The front end of a gimbal camera needs a ring that holds its window and shades it. Datum: the shoulder of the camera's barrel, z forward. The barrel is about 31 mm across there, and a spigot of 27 mm goes on for 3 mm. The lens is 14 mm across and ends at z = 4.3. A round glass, 16 mm across and 0.8 thick, must sit just ahead of it. The lens sees wide, so keep everything ahead of it outside a cone of 70° from the axis, drawn from the middle of its front. Reflections from the shade must not reach the lens. Users push a 5 g filter over the front. The camera tilts about an axis 17 mm behind the datum and should balance there, so weight this far forward counts against you. Dust must stay out. 3,000 a year.

Weight rules out metal this far ahead of the tilt axis, so the ring is moulded in dark polycarbonate and cored from behind. It is 32.4 mm across and 9 mm long, and its outside narrows slightly forward, which suits a push-on filter.

The bore fits the 27 mm spigot with about 0.06 mm to spare at the radius and is bonded there, which centres the ring and seals it. The glass lies at z = 4.6 in a 16.1 mm recess, 0.3 mm ahead of the lens, and is bonded too. Behind it, a 14.5 mm opening clears the lens barrel.

Ahead of the glass the shade opens in steps, not in a smooth cone, so there is no long sloping face to throw light back. The short faces between the steps still lean 31° to 37° to the axis, though: if they were smooth, light from 10° off the axis would glance off the outermost at 31 + 41 = 72° and land on the lens. The nearly straight faces inside the front edge and just over the glass would do the same with light from 70° off the axis. So the mould has a matt texture on all these faces, about 3 µm Ra, and the nearly straight ones open forward by 3°, so that the texture leaves the mould unscuffed; that breaks up the glint and leaves only faint scattered light. The shade's front edge has a radius of 14.3 mm, 4.7 mm ahead of the lens: 72°, just outside the view. A 0.8 mm groove runs round the joint with the barrel.

CAD program (FreeCAD, mm):

```python
"""Lens ring. Here z runs forward from the tilt axis, so the barrel's shoulder lies at z = 17."""

import FreeCAD as App
import Part
from FreeCAD import Vector

BARREL_D, BARREL_Y, BARREL_SEAT, WINDOW_D, WINDOW_Y = 32.4, (-26, -17), 27, 16, -21.6
BARREL_GROOVE = 0.8
HOOD_SLOPE = 0.0524  # 3°: the hood's steep faces open forward, so that their matt texture, about 3 µm Ra, leaves the mould unscuffed


def lens_ring_profile():
    """Outside from the back to the front, then the stepped hood inward, then the cored back, as (radius, z)."""
    r, seat, back, front, window = BARREL_D / 2, BARREL_SEAT / 2 + 0.03, -BARREL_Y[1], -BARREL_Y[0], -WINDOW_Y
    outside = [(r - BARREL_GROOVE - 0.02, back), (r - BARREL_GROOVE, back + BARREL_GROOVE), (r, back + BARREL_GROOVE), (r - 0.15, front - 0.9), (r - 0.9, front)]
    hood = [(14.3, front), (14.3 - 0.6 * HOOD_SLOPE, front - 0.6), (13, front - 0.6), (12.4, front - 1.6), (11.6, front - 1.6), (11, front - 2.4), (10.2, front - 2.4), (9.6, front - 3.2), (WINDOW_D / 2 + 0.05 + (front - 3.2 - window) * HOOD_SLOPE, front - 3.2), (WINDOW_D / 2 + 0.05, window), (7.25, window)]
    return outside, hood, [(7.25, back + 3.4), (8.8, back + 3.4), (seat - 0.6, front - 2.6), (seat - 0.04, front - 2.6), (seat + 0.03, back + 0.3), (seat + 0.3, back)]


points = [Vector(r, 0, z) for r, z in sum(lens_ring_profile(), [])]
profile = Part.Face(Part.makePolygon(points + points[:1]))
ring = profile.revolve(Vector(0, 0, 0), Vector(0, 0, 1), 360)

result = ring
Part.show(result)
```
